Design the slide that carries an engraver's tool along the inside of its arm. Datum: the lead screw's axis at the slide's front face; x right, y rearward, z up, in mm.

- Room in the arm: x −13 to 16, open below z −17.
- Rail carriage above, face at z 7: M3 threads, 3 deep, at x ±7.5, y 16 and 32. They can be reached only from below.
- Tool arm on the front face: M3 screws at x −8 and 11, z −11 and 3.
- Screw: 8 diameter, passing right through.
- Nut at the rear face, y 50: body 10.2 × 10 long, M3 screws at x ±9.
- Home switch, between z −15 and −6.7: at the rear end of travel its case reaches 8 past the rear face and its pressed roller 9.1, and the roller needs a wall at x 5.75.
- A rubber stop meets the rear face at x 10.5, z −11.
- Loads: 5 N sideways 107 below the axis; 151 N at the nut. One a year.

A solid block fits between rail, screw and tool, so I mill it from 6061-T6: 27 × 22 × 50 mm, with 1 mm free on each side in the arm.

The rail carriage's screws come from below. Their counterbores are 8.5 mm deep and leave 13.5 mm under the heads, so M3 × 16 screws reach 2.5 mm into the 3 mm threads. The screw passes through a 9 mm hole, which widens to 10.4 mm at the rear for the nut's body. The nut alone touches the thread.

The home switch needs room inside the slide's path. A notch at the rear left, 13 mm long and up to z −6, lets the switch in. Its wall at x 5.75 presses the roller, and a ramp at the mouth, 2.5 mm over 5 mm, leads the roller on gently. The rear face to the right of the notch meets the rubber stop.

The part in CadQuery (millimetres):

```python
"""Y slide. The notch's wall trips the home switch 2.5 before the bumper, and runs on past it while the bumper gives."""

import cadquery as cq

SIDES = (-1, 1)
PITCH, CORE, CLEAR = 0.5, 2.5, 3.4  # M3
SWITCH_PRESSED = 11.75  # midway between 12.03, where it trips, and 11.47, where it is crushed
GUIDE_H = 10
GUIDE_Z = 17
RUNNER_HOLES = (15, 16)
RUNNER_Y = 24
SLIDE_X, SLIDE_Z, SLIDE_L = (-12, 15), (-15, GUIDE_Z - GUIDE_H), 50
TOOL_ARM_SCREWS = [(x, z) for x in (-8, 11) for z in (-11, 3)]
LEAD_D = 8
NUT_D = 10.2
NUT_L = 10
NUT_PITCH = 18
Y_SWITCH_X = -6
CAM_X, CAM_L, CAM_R, CAM_Z, CAM_RAMP = Y_SWITCH_X + SWITCH_PRESSED, 13, 3.5, -6, (2.5, 5)  # the slide's notch, which passes over the switch


def plain(d, depth):
    """A blind hole with a drill point, from the origin along +Y."""
    return (
        cq.Workplane("XY")
        .polyline([(0, 0), (d / 2, 0), (d / 2, depth), (0, depth + 0.3 * d)])
        .close()
        .revolve(360, (0, 0, 0), (0, 1, 0))
    )


def tapped(m, length):
    """A blind tapped hole, from the origin along +Y: the thread's diameter over length, then the core's."""
    depth = length + 3 * PITCH
    return (
        cq.Workplane("XY")
        .polyline([(0, 0), (m / 2, 0), (m / 2, length), (CORE / 2, length), (CORE / 2, depth), (0, depth + 0.3 * CORE)])
        .close()
        .revolve(360, (0, 0, 0), (0, 1, 0))
    )


CAM_NOTCH = [(CAM_X + CAM_RAMP[0], SLIDE_L), (CAM_X, SLIDE_L - CAM_RAMP[1]), (CAM_X, SLIDE_L - CAM_L), (SLIDE_X[0], SLIDE_L - CAM_L), (SLIDE_X[0], SLIDE_L)]

notch = (
    cq.Workplane("XY", origin=(0, 0, SLIDE_Z[0]))
    .polyline(CAM_NOTCH)
    .close()
    .extrude(CAM_Z - SLIDE_Z[0])
    .edges(cq.selectors.NearestToPointSelector((CAM_X, SLIDE_L - CAM_L, (SLIDE_Z[0] + CAM_Z) / 2)))
    .fillet(CAM_R)
)

slide = (
    cq.Workplane("XY", origin=(SLIDE_X[0], 0, SLIDE_Z[0]))
    .box(SLIDE_X[1] - SLIDE_X[0], SLIDE_L, SLIDE_Z[1] - SLIDE_Z[0], centered=False)
    .cut(notch)
    .faces("<Z")
    .workplane(origin=(0, RUNNER_Y, SLIDE_Z[0]))
    .rarray(*RUNNER_HOLES, 2, 2)
    .cboreHole(CLEAR, 6, 8.5)
)

# rear: the nut and its screws
slide = slide.cut(plain(NUT_D + 0.2, NUT_L + 0.5).rotate((0, 0, 0), (0, 0, 1), 180).translate((0, SLIDE_L, 0)))
for s in SIDES:
    slide = slide.cut(tapped(3, 8).rotate((0, 0, 0), (0, 0, 1), 180).translate((s * NUT_PITCH / 2, SLIDE_L, 0)))

# front: the tool arm's screws and the lead screw
for x, z in TOOL_ARM_SCREWS:
    slide = slide.cut(tapped(3, 9).translate((x, 0, z)))
slide = slide.faces("<Y").workplane(origin=(0, 0, 0)).hole(LEAD_D + 1, SLIDE_L - NUT_L)

result = slide
```
